- Drives the belt of a robot arm's base axis from a servo motor.
- Datum: the collar on the motor shaft, measured outward along the shaft.
- Shaft: 19 mm, with a 6 mm wide key, ending at 12.7 mm. It has an M6 end thread for a button-head screw and a washer 22 × 2 mm.
- Belt: HTD 5M, 15 mm wide, running from 3 to 18 mm. The driven pulley has 40 teeth and the ratio is 1:1.
- The driven pulley guards the belt's outer edge; this one must guard the edge next to the motor.
- A casting wall stands at 21 mm.
- Torque 2.4 N m lasting and 7.4 N m at peak, both ways, at 3,000 rpm.
- Dry, closed housing. 300 a year.

The 1:1 ratio fixes 40 teeth, so the rim is 62.5 mm across. I turn the pulley from 6061 bar, mill the teeth and anodise it.

It is 19 mm long: a 2 mm flange, 68 mm across, at the motor end, then 17 mm of teeth for the 15 mm belt. One flange is enough, because the other pulley guards the opposite edge.

A recess 24 mm across and 6 mm deep takes the washer and screw head, 5.3 mm together, so nothing stands out toward the wall. Its floor lies at 13 mm, 0.3 mm beyond the shaft's end, so the washer clamps the pulley and not the shaft.

The key carries 7.4/0.0095 = 780 N at peak. On about 10.7 × 2.6 mm of flank that is 28 MPa, which 6061 bears easily.

The model, in CadQuery:

```python
"""J1 motor pulley."""

import math
import cadquery as cq


def on_circle(angles, diameter, at=(0, 0)):
    return [(at[0] + diameter / 2 * math.cos(math.radians(a)), at[1] + diameter / 2 * math.sin(math.radians(a))) for a in angles]


LEAD_IN = 0.5
KEY = (6, 12.3)  # DIN 6885 keyway: width, reach from the axis
SHAFT = 19

# HTD 5M belt
PITCH, LINE, GROOVE, DEEP, TIP, FLANK = 5, 0.57, 3.2, 2.2, 0.5, 6
TEETH, HIGH, LIP = 40, 19, 2

J1_PULLEY_RECESS = (24, 6)  # diameter and depth
PULLEY_RIM = 2.5

outside_radius = TEETH * PITCH / math.tau - LINE
flange = round(outside_radius + PULLEY_RIM)


def groove(turn):
    """The arcs of one HTD groove: a round root, flared flanks, and a radius on the tip to each side."""
    half, land = GROOVE / 2, 180 / TEETH
    root, tips = outside_radius - DEEP + half, outside_radius - TIP
    aside = FLANK + math.degrees(math.asin((half + TIP - root * math.sin(math.radians(FLANK))) / tips))
    before, after = on_circle((turn - aside, turn + aside), 2 * tips)
    middle = on_circle([turn], 2 * root)[0]
    flank = 90 - FLANK
    return [
        on_circle((turn - land, turn + (flank - land) / 2, turn + flank), 2 * TIP, before),
        on_circle((turn - 90 - FLANK, turn + 180, turn + 90 + FLANK), GROOVE, middle),
        on_circle((turn - flank, turn - (flank - land) / 2, turn + land), 2 * TIP, after),
    ]


arcs = [arc for k in range(TEETH) for arc in groove(360 * k / TEETH)]
rim = cq.Workplane("XY", origin=(0, 0, LIP)).moveTo(*arcs[-1][-1])
for start, middle, end in arcs:
    rim = rim.lineTo(*start).threePointArc(middle, end)
rim = rim.close().extrude(HIGH - LIP)

keyway = cq.Workplane("XY").box(KEY[1], KEY[0], HIGH, centered=(False, True, False))

result = (
    cq.Workplane("XY")
    .circle(flange)
    .extrude(LIP)
    .union(rim)
    .faces(">Z")
    .workplane(origin=(0, 0, 0))
    .cboreHole(SHAFT, *J1_PULLEY_RECESS)
    .faces("<Z")
    .edges(cq.selectors.RadiusNthSelector(0))
    .chamfer(LEAD_IN)
    .cut(keyway)
)
```
